A rope grab needs two of these, 20,000 a year: one carries a turn-button 9.4 mm high with a 5 mm bore, the other a coiled spring 8.9 mm high and 5.5 mm inside. Both stand on a 3.5 mm aluminium plate with 3 mm holes, and a second plate passes 14.5 mm above it. The button must turn freely and neither part may come off. Spring and thumb together push sideways with about 60 N at mid-height, in wet and dirty use.

One pin can serve both places, since the button and the spring need nearly the same height and bore. I make it a shoulder rivet, turned from stainless 304 bar.

The shank is 4.9 mm across and 9.6 mm long, which leaves the button 0.2 mm of end play. Its shoulder stands on the plate, so setting the rivet cannot clamp the button. An 8 mm head, 1.2 mm thick, covers the bore of the button and overlaps the coil of the spring; its top is 10.8 mm above the plate, well under the second one.

The 3 mm tail goes through the plate and is riveted into a 5 mm head. With 60 N at 4.8 mm it bends with 288 Nmm, or about 109 MPa, so nothing thicker is needed.

CAD program (CadQuery, mm):

```python
"""Post, drawn as riveted. The set head's outer face lies on z = 0; the back plate's face, on which the shoulder stands, is at z = 4.7."""

import cadquery as cq

RIVET_H = 1.2
BACK_T = 3.5
PLAY = 0.2
FIT = 0.1
BACK_Z, FACE_Z = RIVET_H, RIVET_H + BACK_T
POST_BORE, POST_HEAD_D, POST_HEAD_T = 5, 8, 1.2
POST_RIVET = (3, 5)
RIVET_PLAY, RIVET_BEVEL = 0.1, 0.4  # what a tail is under its hole until it is set; edge of the set head
SELECTOR_T = 9.4
POST_TOP = FACE_Z + SELECTOR_T + PLAY
POST = (POST_RIVET, [(POST_BORE - FIT, FACE_Z), (POST_HEAD_D, POST_TOP)], POST_TOP + POST_HEAD_T, 0.3)


def tail_length(rivet, shoulder_z):
    """How far the unset tail stands out of the plate: the metal that swells it tight in its hole and forms the head."""
    hole, head = rivet
    tail = hole - RIVET_PLAY
    return round((head ** 2 * RIVET_H - 2 * head * RIVET_BEVEL ** 2 + (hole ** 2 - tail ** 2) * (shoulder_z - BACK_Z)) / tail ** 2, 2)


def pin(rivet, steps, top, bevel, riveted):
    """A stepped pin whose tail is riveted behind the back plate."""
    if riveted:
        r, head_r = rivet[0] / 2, rivet[1] / 2
        points = [(0, 0), (head_r - RIVET_BEVEL, 0), (head_r, RIVET_BEVEL), (head_r, BACK_Z), (r, BACK_Z)]
    else:
        r, tip = (rivet[0] - RIVET_PLAY) / 2, BACK_Z - tail_length(rivet, steps[0][1])
        points = [(0, tip), (r, tip)]
    for d, z in steps:
        points += [(r, z), (d / 2, z)]
        r = d / 2
    points += [(r, top - bevel), (r - bevel, top), (0, top)]
    return cq.Workplane("XZ").polyline(points).close().revolve(360, (0, 0, 0), (0, 1, 0))


riveted = True

result = pin(*POST, riveted)
```
